A hotplate's heating element is wound on a slotted mica card 0.5 mm thick. Design the conductor. The centre of the card's underside is the datum.

- Heat: 170 to 190 W at 110 V.
- The card has 46 slots from x = -40.5 to +40.5 at a pitch of 1.8 mm, on the rear and front edge in turn, starting at the rear, which is towards -y. Their floors lie at y = ±52, but at ±28 for the middle 14.
- It starts at a terminal at (-46, 22) and ends at one at (46, -22). Both have round heads 5 mm across on the card's upper face, and the joint is welded.
- Mica sheets press on it from both sides.
- It may run at 400 °C in air for years.
- 20,000 a year.

For 180 W at 110 V the element needs 110² / 180 = 67 Ω. The slots fix the path, so I add it up first: thirty runs of about 104 mm, thirteen of 56 mm, two of 80 mm, the two ends, and the bends come to 4.23 m.

Nichrome resists scaling at 400 °C and has about 1.12 Ω mm²/m when hot. Wire of 0.3 mm then gives 67 Ω. At 0.4 mm the same path would draw about 320 W, and at 0.25 mm only 125 W.

The wire runs over the card and under it in turn, folding round the mica at each slot floor. Neighbouring runs on one face are thus 3.6 mm apart, with under 6 V between them. Each end hooks half round its terminal's head, which holds the wire in place for welding.

The model, in FreeCAD:

```python
"""Heater winding. Drawn tight through the card's slots, each end hooked half round its terminal.

x and y run from the card's centre; z = 0 is the card's underside.
"""

import math

import FreeCAD as App
import Part
from FreeCAD import Vector

MICA_T = 0.5
WIRE_D, TURNS, WIRE_PITCH = 0.3, 46, 1.8  # 4.2 m of nichrome wire: 67 ohms hot, 180 W at 110 V
WOUND, WOUND_SHORT, BAY = 104, 56, 24  # the turns are short in the middle, over a width of BAY
LEADS = [(-46, 22), (46, -22)]
TERMINAL_HEAD = 5
TURN_R, HOOK_R = (MICA_T + WIRE_D) / 2, (TERMINAL_HEAD + WIRE_D) / 2


def wire_slots():
    """The floors of the card's slots, at its rear and its front edge in turn."""
    xs = [WIRE_PITCH * (k - (TURNS - 1) / 2) for k in range(TURNS)]
    return [(x, (WOUND_SHORT if abs(x) < BAY / 2 else WOUND) / (2 if k % 2 else -2)) for k, x in enumerate(xs)]


def wire_runs():
    """Start and end of each straight run, over the card and under it in turn, from one terminal's head to the other's."""
    def off_head(lead, turn):
        centre = Vector(*lead, MICA_T / 2)
        angle = math.degrees(math.acos(HOOK_R / (turn - centre).Length))
        return centre + App.Rotation(Vector(0, 0, 1), angle).multVec((turn - centre).normalize() * HOOK_R)

    turns = [Vector(x, y + (TURN_R if y > 0 else -TURN_R), MICA_T / 2) for x, y in wire_slots()]
    corners, runs = [off_head(LEADS[0], turns[0]), *turns, off_head(LEADS[1], turns[-1])], []
    for k, (a, b) in enumerate(zip(corners, corners[1:])):
        along, face = (b - a).normalize() * TURN_R, Vector(0, 0, -TURN_R if k % 2 else TURN_R)
        runs.append((a + face + along * int(k > 0), b + face - along * int(k < TURNS)))
    return runs


def bend_middle(end, corner):
    """Middle of the quarter bend between a run's end and the corner at the card's edge."""
    centre = Vector(end.x, end.y, MICA_T / 2)
    return centre + (end + corner - centre * 2).normalize() * TURN_R


def hook_points(lead, end, start):
    """Start, middle and tip of the hook that carries a run on, half round its terminal."""
    centre = Vector(*lead, end.z)
    return [end, centre + (end - start).normalize() * HOOK_R, centre * 2 - end]


runs = wire_runs()
first_hook = hook_points(LEADS[0], *runs[0])
last_hook = hook_points(LEADS[1], *runs[-1][::-1])

curves = [Part.Arc(*first_hook[::-1])]
for (a, b), (c, d) in zip(runs, runs[1:]):
    corner = b + (b - a).normalize() * TURN_R + Vector(0, 0, MICA_T / 2 - b.z)
    curves.append(Part.LineSegment(a, b))
    curves.append(Part.Arc(b, bend_middle(b, corner), corner))
    curves.append(Part.Arc(corner, bend_middle(c, corner), c))
curves.append(Part.LineSegment(*runs[-1]))
curves.append(Part.Arc(*last_hook))
path = Part.Wire([curve.toShape() for curve in curves])

section = Part.Wire([Part.Circle(first_hook[-1], runs[0][0] - runs[0][1], WIRE_D / 2).toShape()])
winding = path.makePipeShell([section], True, False)

result = winding
Part.show(result)
```
